A floor scrubber robot rolls on two driven wheels and needs 2,400 of these running surfaces a year, for smooth indoor floors that are wet with mild detergent. Each goes round an aluminium hub, a plain cylinder of 130 mm diameter that runs from 1 to 62.5 mm inboard of the hub's outer end; further inboard the hub comes apart for service and must stay free. The axle's centre stands 75 mm above the floor, each wheel carries up to 883 N, and the motor's peak torque is 25 N m.

Grip on a wet floor calls for a soft, wide ring. Natural rubber, pressed and cured in a two-part mould, gives it in one piece.

The hub and the axle's height set 130 mm inside and 150 mm outside, so the rubber is 10 mm thick. I make it 54 mm wide, which leaves the hub's joint uncovered. The outer edges have a 6 mm radius, so that they do not tear when the wheel turns on the spot; 42 mm of flat tread remains. The tread is smooth and gives grit no grooves to lodge in.

It is bonded to the hub. The peak torque pulls with 25 / 0.065 = 385 N on a bond of π × 130 × 54 = 22,000 mm², under 0.02 MPa, so the plain bore needs no keys or ribs.

The model, in CadQuery:

```python
"""Tyre. z runs outward along the axle from the tyre's inner face, which lies 55 mm inboard of the hub's outer end."""

import cadquery as cq

WHEEL_D = 150
WHEEL_W = 55
HUB_D = 130

tyre = (
    cq.Workplane("XY")
    .circle(WHEEL_D / 2)
    .extrude(WHEEL_W - 1)
    .edges("%CIRCLE")
    .fillet(6)
    .cut(cq.Workplane("XY").circle(HUB_D / 2).extrude(WHEEL_W - 1))
)

result = tyre
```
